Design the carrier that holds four AA cells in a toy robot's back and lifts out for changing them. The cells, up to 14.5 x 50.5 mm, stand two by two with axes 7.3 mm either way from the common centre, wired in series. Flat contacts 0.4 mm thick and 9.4 mm wide lie at both ends of each cell; they carry dimples up to 1.2 mm high for the plus ends and coil springs that press each cell with 4 to 7 N. One wider contact, 24 mm across, joins the two rear cells at the bottom, with a 2.6 mm leg that runs forward on the centre line. Two 1.3 mm leads leave at the bottom. The bay is 29.6 mm wide, 63.8 mm high and 30 mm deep. A reversed cell must not reach a plus contact, and a child's parent must be able to load it without fighting the springs. We need 150,000 a year.

Two rows of cells loaded from one side would put the rear row's springs in the front row's way. So I leave both faces open and let each pair go in from its own face. What remains is two end walls on three bars that lie in the nooks between the cells.

The springs push the walls apart with up to 4 x 7 = 28 N. The two side bars alone, about 21 mm² together, would see 1.3 MPa, so black ABS is ample. The mould parts between the two pairs, and walls and bars draft away from there.

The contacts slide in from the back, into slots that draft from 0.5 mm deep at the front to 1.0 mm at the back, behind lips 1.3 mm thick that thin to 1.0 mm at the back. The lips leave 7.4 mm open at the front and 8.0 mm at the back: a cell's plus button enters, but the flat end of a reversed cell lands on them (at the wide contact, mainly on the outer one), about 0.4 mm short of the dimple. Inside length is 56 mm, to take cell, contacts and spring. Small ribs underneath guide the leads.

Neighbouring cells lie opposite ways, so without polarity marks a parent would have to guess, and toy safety standards ask for them. Each cell's seat therefore has a + at its dimple's end and a − at its spring's end, 2 mm across and raised 0.3 mm, on the web beside the middle bar, where they show while the seat is empty. The + is at the bottom for the front cell on the robot's left (+x) and the rear cell on its right, and at the top for the other two. A 14.5 mm cell on its axis clears the marks by over 0.4 mm.

CAD program (build123d, mm):

```python
"""Cell tray. Two end walls on three bars. Each pair of cells goes in from its own face, so that no spring stands in a cell's way.

Drawn where it sits in the robot, with y to the robot's back and z up: the cells' common centre is at x = 0, y = 9.1, z = 108.
The inner pair of cells is the front one, the outer pair the rear one.
"""

import math
from build123d import *

PIN_DRAFT = 0.6  # degrees, on walls, bars, ribs and slots
PLAY = 0.2  # round the contacts in their slots
CELL_PITCH = 14.6
CELL_Y, TRAY_Z, TRAY_L = 1.8, 108, 56  # the cells lie in a tray that lifts out, two in each of its faces: the inner pair's axes; its middle and its inside length
TRAY_W, TRAY_WALL, TRAY_FRONT, TRAY_BACK = 29.2, 1.9, -4.8, 21
TRAY_BAR, TRAY_WEB = (1.3, 8.2, 6.4), (6.4, 3.2)  # bars in the nooks between the cells: thickness, depth of the middle one and of the side ones; their webs
LEAD_D = 1.3
LEAD_CLIP = (1, 2.2, 8)
MARK = (2, 0.5, 0.3, 22)  # polarity marks: size, line, height, distance from the tray's middle
RAIL_GAP, RAIL_T, RAIL_REACH, RAIL_STOP = 0.5, 1.4, 1.1, 1.6  # the contacts slide in behind lips, which also keep a reversed cell off the plus dimple
STRIP_W = 9.4
CROSS_FROM = 5  # the front edge of the cross link (the wide contact), from the outer cells' axes
TAB_W = 2.6


def slope(degrees):
    return math.tan(math.radians(degrees))


def pad(start, end, wide, high, draft=PIN_DRAFT, corner=0):
    """A rib, pad or pocket along an axis: wide x high at start (x before y before z), widening toward end by draft."""
    way = Vector(end) - Vector(start)
    plane = Plane(end, x_dir=(0, 1, 0) if abs(way.X) > 1e-6 else (1, 0, 0), z_dir=-way)
    more = way.length * slope(draft)
    with BuildPart() as solid:
        with BuildSketch(plane):
            if corner:
                RectangleRounded(wide + 2 * more, high + 2 * more, corner + more)
            else:
                Rectangle(wide + 2 * more, high + 2 * more)
        extrude(amount=way.length, taper=draft)
    return solid.part


HANDS = (1, -1)
TRAY_Y = CELL_Y + CELL_PITCH / 2  # between the two pairs


def tray_bar(xs, zs, front, back):
    """A bar or wall of the tray, drafted to the front and to the back from the tray's middle."""
    with BuildPart() as bar:
        for y in (front, back):
            less = 2 * abs(y - TRAY_Y) * slope(PIN_DRAFT)
            add(pad((sum(xs) / 2, y, sum(zs) / 2), (sum(xs) / 2, TRAY_Y, sum(zs) / 2), abs(xs[1] - xs[0]) - less, abs(zs[1] - zs[0]) - less))
    return bar.part


def tray_slot(x, end, wide, deep, start):
    """A slot along the top (1) or bottom (-1) wall, from y = start to the tray's back."""
    z = TRAY_Z + end * (TRAY_L / 2 + (start - TRAY_FRONT) * slope(PIN_DRAFT) - deep / 2)
    return pad((x, start, z), (x, TRAY_BACK + 1, z), wide, deep)


def contact_slots():
    """The contacts' seats behind the lips, and the gaps between the lips."""
    wide, deep, stop = STRIP_W + PLAY, RAIL_GAP + RAIL_T + 0.2, TRAY_FRONT + RAIL_STOP
    slots = [tray_slot(hand * CELL_PITCH / 2, end, *size) for hand in HANDS for end in HANDS for size in ((wide, RAIL_GAP, stop), (wide - 2 * RAIL_REACH, deep, TRAY_FRONT - 1))]
    return slots + [tray_slot(0, -1, CELL_PITCH, deep, CELL_Y + CROSS_Y - PLAY), tray_slot(0, -1, TAB_W + PLAY, RAIL_GAP, TRAY_Y - 1), tray_slot(0, -1, TAB_W + PLAY, deep, TRAY_Y + TRAY_BAR[0] / 2)]


CROSS_Y = CELL_PITCH - CROSS_FROM

half, lips, outer = TRAY_W / 2, TRAY_L / 2 - RAIL_GAP - RAIL_T, TRAY_L / 2 + TRAY_WALL
(thick, middle, side), (rib, high, long) = TRAY_BAR, LEAD_CLIP
zs, web = (TRAY_Z - lips - 0.5, TRAY_Z + lips + 0.5), (TRAY_Y - thick / 2, TRAY_Y + thick / 2)
with BuildPart() as tray:
    add([tray_bar((-half, half), (TRAY_Z + end * lips, TRAY_Z + end * outer), TRAY_FRONT, TRAY_BACK) for end in HANDS])
    add(tray_bar((-thick / 2, thick / 2), (TRAY_Z - lips + 0.5, zs[1]), TRAY_Y - middle / 2, TRAY_Y + middle / 2))
    add(tray_bar((-TRAY_WEB[0] / 2, TRAY_WEB[0] / 2), zs, *web))
    for hand in HANDS:
        add(tray_bar((hand * (half - thick), hand * half), zs, TRAY_Y - side / 2, TRAY_Y + side / 2))
        add(tray_bar((hand * (half - TRAY_WEB[1]), hand * (half - thick / 2)), zs, *web))
        for x in (hand * CELL_PITCH / 2 + way * (LEAD_D + rib + 0.2) / 2 for way in HANDS):
            z = TRAY_Z - outer - high / 2 + 0.3
            add(pad((x, TRAY_Y - long, z), (x, TRAY_Y, z), rib, high))
    mark, line, proud, away = MARK
    for hand in HANDS:
        for row in HANDS:  # -1 is the front pair of cells, 1 the rear pair
            for end in HANDS:  # a plus where the cell's dimple is, a minus where its spring is
                x, z = hand * (thick + TRAY_WEB[0]) / 4, TRAY_Z + end * away
                strokes = [(mark, line), (line, mark)] if end == hand * row else [(mark, line)]
                add([pad((x, TRAY_Y + row * (thick / 2 + proud), z), (x, TRAY_Y + row * thick / 4, z), *stroke) for stroke in strokes])
    add(contact_slots(), mode=Mode.SUBTRACT)
    z = TRAY_Z - TRAY_L / 2 + RAIL_T / 2 + 0.25  # the cross link's leg runs on under the middle bar
    add(pad((0, web[0], z), (0, TRAY_FRONT - 1, z), TAB_W + PLAY, RAIL_GAP + RAIL_T + 0.4), mode=Mode.SUBTRACT)

result = tray.part
```
